A leg brace ends in a shoe whose foot bed stands 25 mm above the floor at the datum and falls 2.5° toward the toe. This piece fills the space below the bed. From the datum, x is forward, y toward the other leg, z up from the bed; mm.
- Outline, a smooth curve through: (-58,0) (-45,-32) (-10,-45) (50,-52) (112,-62) (158,-59) (200,-44) (227,-24) (235,-3) (226,20) (198,35) (140,41) (95,41) (50,44) (-10,45) (-45,32).
- Below: 2 mm outsole, flat to x=170, then rising at R600.
- Above: 3 mm foot plate, ending at x=158.
- Under the plate, 5 mm steel: cross bar right across the sole, x=-17.3 to 11.7, its rear edge hollowed at R24 to x=-2.3; tongue 70 wide at x=11.7, 38 at 33.7, 13 at 155, veering there to y=-10.
- 6.5 mm rivet ends, 1 mm below the steel: (-7,±29), (132,-8.4), (147,-9.5).
- 12 mm washers under the plate, rivets reaching z=-5 and sinking 2 mm more: (111,-31), (138,10).
- Wearer 80 kg; 120 a year.

The piece must cushion 80 kg, make up a wedge and leave room for the steel. EVA foam is light and cuts easily. At 120 a year it is milled from a block, foot bed first and then the wedge, with no mould.

The slope and the outsole set the thickness: about 25 mm at the heel, 16 mm where the rocker starts and 9 mm at the toe.

The top is let in 3 mm deep for the foot plate, up to x = 158.25, and 8 mm deep for the steel, with 0.5 mm round its outline. About 8 mm of foam still lies under the steel's tip.

The rivets get their own rooms, so that none of them stands on the foam. Those under the steel are 10 mm wide and 3 mm deep. The two under the washers are 14 mm wide and 5 mm deep, which leaves 3 mm for the rivets to sink as the foot presses.

The part in build123d (millimetres):

```python
"""Midsole. A wedge under the foot bed, let in for foot plate, stirrup and the rivets' rolled ends."""

import math
from build123d import *

OUTER, INNER = -1, 1
SIDES = (OUTER, INNER)
DOWN = (Align.CENTER, Align.CENTER, Align.MAX)
ANKLE_Z = 90
PLAY = 0.25  # ahead of the foot plate's front end
STIRRUP_OUT = 55
STIRRUP_T = 5
ARM_T = 4
ARM_OUT = STIRRUP_OUT + ARM_T / 2
STIRRUP_W = 29
SHANK_PLATE_END, SHANK_PLATE_ASIDE = 155, -10  # it reaches the ball of the foot
SHANK_PLATE_WIDE, SHANK_PLATE_R, SHANK_PLATE_FLARE = (70, 38, 13), (16, 48, 5.5), 22  # at its root, its waist and its tip; the flare's length
HEEL_BAY, HEEL_BAY_R = 15, 24  # the cross bar's rear edge is cut away where it carries nothing
STIRRUP_RIVETS = [(-7, -29), (-7, 29), (132, -8.4), (147, -9.5)]
BED_Z, BED_SLOPE = 25, 2.5
SOLE = [(-58, 0), (-45, -32), (-10, -45), (50, -52), (112, -62), (158, -59), (200, -44), (227, -24), (235, -3), (226, 20), (198, 35), (140, 41), (95, 41), (50, 44), (-10, 45), (-45, 32)]
OUTSOLE_T = 2
ROCKER_FROM = 170
ROCKER_R = 600
FOOT_PLATE_T, FOOT_PLATE_END = 3, 158
INSOLE_T = 5
FLAP_T = 2
TABS = {OUTER: (111, -62), INNER: (138, 41)}
TAB_RIVET_IN = 31
RIVET_BEDDED = 1
TAB_Z = INSOLE_T - FLAP_T
TAB_RIVET_ROOM = (14, 5)


def polar(r, degrees):
    return Vector(r * math.cos(math.radians(degrees)), r * math.sin(math.radians(degrees)))


class Run:
    """The middle line of a bent strip in the XY plane. A step is a straight length, or (radius, degrees to the left)."""

    def __init__(self, start, heading, steps):
        self.legs, self.length, point = [], 0, Vector(start)
        for step in steps:
            radius, turn = step if isinstance(step, tuple) else (0, 0)
            size = radius * math.radians(abs(turn)) if turn else step
            self.legs.append((self.length, size, point, heading, math.copysign(radius, turn)))
            self.length += size
            point, heading = self.at(self.length), heading + turn

    @classmethod
    def round_arcs(cls, arcs, first, last, lead, tail):
        """Taut round (centre, radius) arcs, a negative radius to the right, between two headings and two straight ends."""
        heading, steps = first, [lead] * bool(lead)
        for (a, ra), after in zip(arcs, [*arcs[1:], None]):
            new, straight = last, tail
            if after:
                gap = Vector(after[0]) - Vector(a)
                new = math.degrees(math.atan2(gap.Y, gap.X) - math.asin((after[1] - ra) / gap.length))
                straight = math.sqrt(gap.length**2 - (after[1] - ra) ** 2)
            hand = math.copysign(1, ra)
            steps += [(abs(ra), hand * ((hand * (new - heading)) % 360))] + [straight] * bool(straight)
            heading = new
        return cls(Vector(arcs[0][0]) - polar(arcs[0][1], first + 90) - polar(lead, first), first, steps)

    def leg(self, s):
        return next((leg for leg in reversed(self.legs) if leg[0] <= s), self.legs[0])

    def heading(self, s):
        start, _, _, heading, radius = self.leg(s)
        return heading + (math.degrees((s - start) / radius) if radius else 0)

    def at(self, s, left=0, z=0):
        start, _, point, heading, radius = self.leg(s)
        way = polar(radius, heading + 90) - polar(radius, self.heading(s) + 90) if radius else polar(s - start, heading)
        return point + way + polar(left, self.heading(s) + 90) + Vector(0, 0, z)

    def plane(self, s, left=0, z=0):
        """Tangent to the strip, its normal to the right."""
        return Plane(self.at(s, left, z), polar(1, self.heading(s)), polar(1, self.heading(s) - 90))

    def section(self, thick, first=0, last=None):
        last = self.length if last is None else last
        with BuildSketch() as sketch:
            with BuildLine():
                for left in (thick / 2, -thick / 2):
                    for start, size, _, _, radius in self.legs:
                        a, b = max(start, first), min(start + size, last)
                        if b - a > 1e-6 and radius:
                            ThreePointArc(self.at(a, left), self.at((a + b) / 2, left), self.at(b, left))
                        elif b - a > 1e-6:
                            Line(self.at(a, left), self.at(b, left))
                for end in (first, last):
                    Line(self.at(end, thick / 2), self.at(end, -thick / 2))
            make_face()
        return sketch.sketch

    def trim(self, thick, edges, pitch=4.5):
        """What stays of the strip if edges(s) gives its lower and upper edge."""
        count, frames = round(self.length / pitch), []
        for k in range(count + 1):
            s = (self.length + 1) * k / count - 0.5
            low, high = edges(s)
            frames.append(Wire.make_polygon([self.at(s, left, z) for left, z in ((-thick, low), (thick, low), (thick, high), (-thick, high))]))
        return Solid.make_loft(frames)


def near(shapes, *points):
    return [shapes.sort_by_distance(point)[0] for point in points]


BED = Pos(0, 0, BED_Z) * Rot(0, BED_SLOPE, 0)
PIVOT_ON_BED = (BED.inverse() * Pos(0, 0, ANKLE_Z)).position
STIRRUP_Z = -FOOT_PLATE_T - STIRRUP_T


def stirrup_plan():
    """The shank plate flares into the cross bar, which takes its moment in torsion; it tapers as that moment falls toward the ball of the foot."""
    front = PIVOT_ON_BED.X + STIRRUP_W / 2
    long = SHANK_PLATE_END - front
    root, waist, tip = ([(front + x, SHANK_PLATE_ASIDE * x / long + side * wide / 2) for side in SIDES] for x, wide in zip((0, SHANK_PLATE_FLARE, long), SHANK_PLATE_WIDE))
    with BuildSketch() as plan:
        with Locations((PIVOT_ON_BED.X, 0)):
            Rectangle(STIRRUP_W, 2 * ARM_OUT)
        Polygon(root[0], waist[0], *tip, waist[1], root[1], align=None)
        for corners, radius in zip((root, waist, tip), SHANK_PLATE_R):
            fillet(near(plan.vertices(), *corners), radius)
        with Locations((front - STIRRUP_W + HEEL_BAY - HEEL_BAY_R, 0)):
            Circle(HEEL_BAY_R, mode=Mode.SUBTRACT)
        fillet(plan.vertices().group_by(Axis.X)[0].filter_by_position(Axis.Y, -HEEL_BAY_R, HEEL_BAY_R), STIRRUP_T)
    return plan.sketch


def sole_plan(inset=0):
    with BuildSketch() as plan:
        with BuildLine():
            edge = Spline(SOLE, periodic=True, mode=Mode.PRIVATE).edge()
            Spline([edge @ (k / 64) + (edge % (k / 64)).rotate(Axis.Z, 90) * inset for k in range(64)], periodic=True)
        make_face()
    return plan.sketch


def outsole_run():
    """Seen from the side: flat, then the toe's rocker."""
    return Run((SOLE[0][0] - 5, OUTSOLE_T / 2), 0, [ROCKER_FROM - SOLE[0][0] + 5, (ROCKER_R, 7)])


def tab_place(side):
    """In the insole at the sole's edge: x inward, y up, z along the foot."""
    return Plane((*TABS[side], TAB_Z), (0, -side, 0), (-side, 0, 0)).location


def tab_rivet(side):
    return (tab_place(side) * Pos(TAB_RIVET_IN, FLAP_T - RIVET_BEDDED)).position


TAB_RIVETS = [tuple(tab_rivet(side))[:2] for side in SIDES]
RIVET_ROOMS = [(STIRRUP_RIVETS, STIRRUP_Z, 10, 3), (TAB_RIVETS, -FOOT_PLATE_T, *TAB_RIVET_ROOM)]  # in the midsole: places, top, diameter, depth

run = outsole_run()
with BuildPart() as sole:
    extrude(sole_plan(), 2 * BED_Z, dir=(0, 0, -1))
    with BuildSketch(Plane(BED.inverse() * Plane.XZ.location)):
        with BuildLine():
            heel, ball, mid, toe = (run.at(s, OUTSOLE_T / 2) for s in (0, run.legs[1][0], run.length - 30, run.length))
            ThreePointArc(ball, mid, toe)
            Polyline(toe, (toe.X, -2 * BED_Z), (heel.X - 5, -2 * BED_Z), (heel.X - 5, heel.Y), ball)
        make_face()
    extrude(amount=100, both=True, mode=Mode.SUBTRACT)
    with Locations((FOOT_PLATE_END + PLAY, 0)):
        Box(300, 200, FOOT_PLATE_T, align=(Align.MAX, Align.CENTER, Align.MAX), mode=Mode.SUBTRACT)
    with BuildSketch():
        add(stirrup_plan())
        offset(amount=0.5)
    extrude(amount=STIRRUP_Z, mode=Mode.SUBTRACT)
    for points, top, d, deep in RIVET_ROOMS:
        with Locations([(x, y, top) for x, y in points]):
            Cylinder(d / 2, deep, align=DOWN, mode=Mode.SUBTRACT)

result = sole.part
```
